This shaft turns a model car's steering horn with 1.47 N m at stall, while the horn pulls sideways with 74 N. From the shaft's lower end, 6 mm bore bearings lie at 0 to 2.5 and 8.4 to 10.9 mm, their inner rings 7 mm outside; a nine-tooth pinion (module 0.4, 20 degrees, +0.45 shift) drives it at 10.2 mm centres between 2.9 and 6.7 mm, and above that a 13 mm wheel turns on the pinion's axis; a 6 x 1 mm O-ring seals on the shaft, 6 mm thick there, from 11 to 12 mm; the horn needs a 25-tooth, 5.8 mm spline from 12.3 mm up and an M3 screw. A potentiometer's 3 mm D-shaft, its flat 0.95 mm from the axis and two crush ribs on the flat reaching 1.04 mm, enters 1.7 mm from below and must fit one way only, and a 2 mm stop pin at 6.3 mm radius is fixed at a set angle to it; 2,000 a year.

The stop pin and the sensor must keep their angle, so shaft and wheel are one piece of 16MnCr5. It is turned, slotted, splined and hobbed; then the teeth are case-hardened, the journals ground and the shaft nickel-plated.

The wheel has 42 teeth, shifted inward by 0.45, and is 3.5 mm wide. A recess 2 mm deep lightens it from below but leaves full metal round the stop pin. The pin's hole is 1.98 mm, for a press fit.

Between the bearings a 7.1 mm collar gives both inner rings a shoulder. It clears the 13 mm wheel beside it by 0.15 mm.

The slot is 2.5 mm wide and 0.25 mm off centre, so the D-shaft enters one way round. The spline is 3.8 mm long. At its 5.16 mm root, round the M3 thread, stall torque makes 62 MPa.

CAD program (CadQuery, mm):

```python
"""Output shaft. One piece with its wheel, so that the stop pin's angle to the potentiometer's slot is machined in.

The Z_ heights count from the servo's underside, 15 mm below the shaft's lower end; the solid itself starts at z = 0 with that end.
"""

import math
import cadquery as cq

EDGE = 0.2  # broken edges
LEAD_IN, LEAD_ANGLE = 0.3, 30  # length and slope of the lead-ins
LEAD_RISE = LEAD_IN * math.tan(math.radians(LEAD_ANGLE))
PRESSURE_ANGLE = 20
PINION_BACKLASH, WHEEL_BACKLASH = 0.01, 0.02  # taken off the teeth; together they are the play of a mesh


class Gear:
    def __init__(self, module, teeth, shift, tip_d, width, backlash=PINION_BACKLASH):
        self.module = module
        self.teeth = teeth
        self.shift = shift
        self.tip_d = tip_d
        self.width = width
        self.backlash = backlash


OUTPUT_WHEEL = Gear(0.4, 42, -0.45, 17.2, 3.5, WHEEL_BACKLASH)
Z_OUTPUT_WHEEL = 17.7
BEARING_BORE = 6
BEARING_WIDTH = 2.5
Z_LOWER_BEARING = 15
Z_UPPER_BEARING = 23.4
Z_SPLINE_TOP = 31.1
COLLAR_D = 7.1
RECESS_R, RECESS_WIDTH, RECESS_DEPTH, RECESS_ARC = 5.25, 2.6, 2, 280  # lightens the output wheel from below
HORN_THREAD = 3
HORN_TAP_DRILL = 2.5
HORN_THREAD_DEPTH = 6
HORN_DRILL_DEPTH = 7.5
SPLINE_TEETH, SPLINE_D, SPLINE_ROOT_D, SPLINE_LENGTH, SPLINE_CHAMFER = 25, 5.8, 5.16, 3.8, 0.35  # standard 25T servo horn spline
KEY_WIDTH, KEY_LENGTH, KEY_DEPTH = 2.5, 4.4, 2  # off-centre slot that takes the potentiometer's D-shaft one way round
STOP_PIN_D = 2
STOP_RADIUS = 6.3
STOP_PIN_HOLE = STOP_PIN_D - 0.02
Z_WELL = Z_LOWER_BEARING + BEARING_WIDTH  # top of the lower bearing, where the collar starts
POT_SHAFT_D = 3


def point(r, angle):
    return r * math.cos(angle), r * math.sin(angle)


def key_outline(margin=0):
    return cq.Workplane(origin=(0, (KEY_WIDTH - POT_SHAFT_D) / 2, 0)).slot2D(KEY_LENGTH + 2 * margin, KEY_WIDTH + 2 * margin)


def recess_outline():
    """It leaves the stop pin, on +x, in full metal."""
    inner, outer = RECESS_R - RECESS_WIDTH / 2, RECESS_R + RECESS_WIDTH / 2
    start = math.radians(180 - RECESS_ARC / 2)
    return (
        cq.Workplane()
        .moveTo(*point(outer, start))
        .threePointArc((-outer, 0), point(outer, -start))
        .tangentArcPoint(point(inner, -start), relative=False)
        .threePointArc((-inner, 0), point(inner, start))
        .tangentArcPoint(point(outer, start), relative=False)
        .close()
    )


def tooth_outline(gear):
    """Involute teeth with round roots, the first tooth on +x."""
    alpha = math.radians(PRESSURE_ANGLE)
    pitch_r = gear.module * gear.teeth / 2
    base_r, tip_r = pitch_r * math.cos(alpha), gear.tip_d / 2
    root_r = pitch_r - gear.module * (1.25 - gear.shift)
    foot_r = max(base_r, root_r + gear.module / 5)
    thickness = gear.module * (math.pi / 2 + 2 * gear.shift * math.tan(alpha)) - gear.backlash

    def half_angle(r):
        roll = math.acos(min(base_r / r, 1))
        return thickness / (2 * pitch_r) + math.tan(alpha) - alpha - math.tan(roll) + roll

    radii = [foot_r + (tip_r - foot_r) * f for f in (0, 0.15, 0.4, 0.7, 1)]
    step = 2 * math.pi / gear.teeth
    outline = cq.Workplane().moveTo(*point(foot_r, -half_angle(foot_r)))
    for middle in (k * step for k in range(gear.teeth)):
        rising = [point(r, middle - half_angle(r)) for r in radii]
        falling = [point(r, middle + half_angle(r)) for r in reversed(radii)]
        outline = (
            outline.spline(rising[1:], includeCurrent=True)
            .threePointArc(point(tip_r, middle), falling[0])
            .spline(falling[1:], includeCurrent=True)
            .threePointArc(point(root_r, middle + step / 2), point(foot_r, middle + step - half_angle(foot_r)))
        )
    return outline.close()


def spline_outline():
    """Grooves with square flanks, the first one on +x."""
    half_step = math.pi / SPLINE_TEETH
    root_r = SPLINE_ROOT_D / 2
    crest_r = root_r / (math.cos(half_step) - math.sin(half_step))  # where neighbouring flanks meet, outside the shaft
    return [point(crest_r if k % 2 else root_r, k * half_step) for k in range(2 * SPLINE_TEETH)]


def shaft_profile(stock=0):
    """Radius and height of the output shaft's outline without its wheel, from its lower end up; stock is left on the journals."""
    journal, collar, tip = BEARING_BORE / 2 + stock, COLLAR_D / 2, SPLINE_D / 2
    spline_foot = Z_SPLINE_TOP - SPLINE_LENGTH
    points = [(BEARING_BORE / 2 - LEAD_IN, Z_LOWER_BEARING), (journal, Z_LOWER_BEARING + LEAD_IN + stock), (journal, Z_WELL), (collar, Z_WELL),
              (collar, Z_UPPER_BEARING), (journal, Z_UPPER_BEARING), (journal, spline_foot - LEAD_IN),
              (tip, spline_foot), (tip, Z_SPLINE_TOP - SPLINE_CHAMFER), (tip - SPLINE_CHAMFER, Z_SPLINE_TOP)]
    return [(r, z - Z_LOWER_BEARING) for r, z in points]


SHAFT_LENGTH, WHEEL_FOOT = Z_SPLINE_TOP - Z_LOWER_BEARING, Z_OUTPUT_WHEEL - Z_LOWER_BEARING

shaft = (
    cq.Workplane("XZ")
    .polyline([(0, 0), *shaft_profile(), (0, SHAFT_LENGTH)])
    .close()
    .revolve(360, (0, 0, 0), (0, 1, 0))
)

# wheel
wheel = tooth_outline(OUTPUT_WHEEL).extrude(OUTPUT_WHEEL.width).translate((0, 0, WHEEL_FOOT))
recess = recess_outline().extrude(RECESS_DEPTH).translate((0, 0, WHEEL_FOOT))
stop_pin_hole = cq.Workplane(origin=(STOP_RADIUS, 0, 0)).circle(STOP_PIN_HOLE / 2).extrude(SHAFT_LENGTH)
shaft = shaft.union(wheel).cut(recess).cut(stop_pin_hole)

# spline and thread for the horn
grooves = (
    cq.Workplane(origin=(0, 0, SHAFT_LENGTH))
    .circle(BEARING_BORE)
    .polyline(spline_outline())
    .close()
    .extrude(-SPLINE_LENGTH)
)
shaft = (
    shaft.cut(grooves)
    .faces(">Z")
    .workplane(origin=(0, 0, SHAFT_LENGTH))
    .cskHole(HORN_THREAD, HORN_THREAD + 2 * EDGE, 90, depth=HORN_THREAD_DEPTH)
    .faces(">Z")
    .workplane(origin=(0, 0, SHAFT_LENGTH))
    .hole(HORN_TAP_DRILL, HORN_DRILL_DEPTH)
)

# slot for the potentiometer
shaft = shaft.cut(key_outline().extrude(KEY_DEPTH))
shaft = shaft.cut(key_outline(LEAD_RISE).extrude(LEAD_IN, taper=LEAD_ANGLE))

result = shaft
```
